Power transistors on a robot joint's circuit board feed a motor with 14 A, and this part carries their heat to six brass posts and also holds the wires. With the joint's axis as datum, X towards the side port and heights from the part's underside, the posts have M3 studs on a 131 mm circle at 30°, 90° and so on; a soft pad of 20 × 36 mm, centred on X = −45 mm, presses from below; a 48 mm encoder ring on the axis and a 13 mm solenoid at radius 36 mm and 115° stand up through the part; and six plugs, all centred at X = 4 mm or more, must be reached from above. One bundle is tied at (0, −28.5) at 22.6 mm height, running along Y, another at (63, −0.5) at 5 mm, running along the axis, all inside a 142 mm round housing; 2,000 a year.

Heat has to spread sideways from a small pad to posts at the rim, and half the area must stay open for plugs. A plate of 5052-H32, 1.5 mm thick, does that: it conducts well, and it bends without cracking. Laser cutting gives the irregular window without a tool.

The plate is 139 mm across. It is solid over the pad and as far as X = −7 mm, but for the openings at ring and solenoid, and elsewhere shrinks to a 3.5 mm rim that links the posts, with rounded ears about their 3.4 mm holes. The window gives the encoder ring 1 mm all round and the solenoid the same.

Two tabs, 4 mm wide, are bent up from the same sheet with a 1.5 mm inside radius. The tall one has a sideways finger with a hooked end, so a tie round it can't slip off; it holds the bundle from the shaft. The short one, 7.5 mm high, stands at the port. Wires are thus held without another bracket.

CAD program (CadQuery, mm):

```python
"""Large heat spreader."""

import math
import cadquery as cq

CLEARANCE = {2.5: 2.9, 3: 3.4, 4: 4.5, 5: 5.5}
PLATE = 5
STANDOFF, BOARD, POST, SPREADER = 15, 1.6, 25, 1.5  # the board stands on the rear plate; spreader and cap stand on posts of their own in the housing
TAB_X, TAB_WIDTH, TAB_FINGER = -3, 4, 6  # tie tabs of the heat spreader
PORT_TAB_Y = -5
PORT_TAB_HEIGHT = 7.5
BRAKE_TURN = 115
SOLENOID_D = 13


class Size:
    """One joint size. Z is the joint's axis, toward the cap; X is the port's axis."""

    def __init__(s, r, post_r, posts, can_top, pin_r, ring_r, tie_height):
        s.r, s.post_r, s.posts = r, post_r, posts
        s.pin_r, s.ring_r = pin_r, ring_r
        s.plate_top = can_top + PLATE
        s.board = s.plate_top + STANDOFF
        s.spreader = can_top + POST
        s.board_r = s.post_r + 4
        s.post_turns = [(k + 0.5) * 360 / len(s.posts) for k in range(len(s.posts))]
        s.tie_y, s.tie_z = -s.ring_r - 4.5, s.board + BOARD + tie_height


LARGE = Size(
    r=75.5, post_r=65.5, posts=(28, 20, 20, 20, 20, 28), can_top=25,
    pin_r=36, ring_r=24, tie_height=26)


def polar(r, turn):
    return r * math.cos(math.radians(turn)), r * math.sin(math.radians(turn))


def spreader_plate(s):
    """A plate over the power stage, with a window for the plugs."""
    t = SPREADER
    edge = TAB_X - 2 * SPREADER - 1
    pin_x, pin_y = polar(s.pin_r, BRAKE_TURN)

    beyond_edge = (
        cq.Workplane("XY")
        .box(s.r, 2 * s.r, t, centered=(False, True, False))
        .translate((edge - s.r, 0, 0))
    )
    post_lugs = (
        cq.Workplane("XY")
        .polarArray(s.post_r + 5, s.post_turns[0], 360, len(s.posts))
        .slot2D(10 + 8, 8)
        .extrude(t)
    )
    brake = (
        cq.Workplane("XY")
        .transformed(rotate=(0, 0, BRAKE_TURN))
        .center(s.pin_r / 2, 0)
        .slot2D(s.pin_r + SOLENOID_D + 2, SOLENOID_D + 2)
        .extrude(t)
    )
    brake_side = (
        cq.Workplane("XY")
        .box(-pin_x, pin_y + SOLENOID_D / 2, t, centered=False)
        .translate((pin_x, 0, 0))
    )
    window = (
        cq.Workplane("XY")
        .circle(s.post_r + 0.5)
        .extrude(t)
        .cut(beyond_edge)
        .cut(post_lugs)
        .union(cq.Workplane("XY").circle(s.ring_r + 1).extrude(t))
        .union(brake)
        .union(brake_side)
    )
    screws = (
        cq.Workplane("XY")
        .polarArray(s.post_r, s.post_turns[0], 360, len(s.posts))
        .circle(CLEARANCE[3] / 2)
        .extrude(t)
    )
    return cq.Workplane("XY").circle(s.board_r).extrude(t).cut(window).cut(screws)


def tie_tabs(s):
    """The two bent-up tabs that wires are tied to: outer face, middle, the way each points when flat, and its outline (y, z) above the bend."""
    half, foot, level, y = TAB_WIDTH / 2, 2 * SPREADER + 0.5, s.tie_z - s.spreader, s.tie_y - (TAB_WIDTH + TAB_FINGER) / 2
    end = half + TAB_FINGER
    finger = [(half, foot), (half, level - 1.5), (end, level - 1.5), (end, level - 3), (end + 1.5, level - 3), (end + 1.5, level + 1.5), (-half, level + 1.5), (-half, foot)]
    post = [(half, foot), (half, PORT_TAB_HEIGHT), (-half, PORT_TAB_HEIGHT), (-half, foot)]
    return [(x, y, way, [(y + across, z) for across, z in outline]) for x, y, way, outline in ((TAB_X, y, 1, finger), (s.post_r - 4, PORT_TAB_Y, -1, post))]


s = LARGE

t = SPREADER
spreader = spreader_plate(s)
for x, y, way, outline in tie_tabs(s):
    root, back, top = x - way * (2 * t + 2), x - way * t, outline[0][1]
    bend = (
        cq.Workplane("XZ", origin=(0, y, 0))
        .moveTo(root, 0)
        .lineTo(x - way * 2 * t, 0)
        .tangentArcPoint((x, 2 * t), relative=False)
        .lineTo(x, top)
        .lineTo(back, top)
        .lineTo(back, 2 * t)
        .tangentArcPoint((back - way * t, t), relative=False)
        .lineTo(root, t)
        .close()
        .extrude(TAB_WIDTH / 2, both=True)
    )
    tab = cq.Workplane("YZ", origin=(x, 0, 0)).polyline(outline).close().extrude(-way * t)
    spreader = spreader.union(bend).union(tab)

result = spreader
```
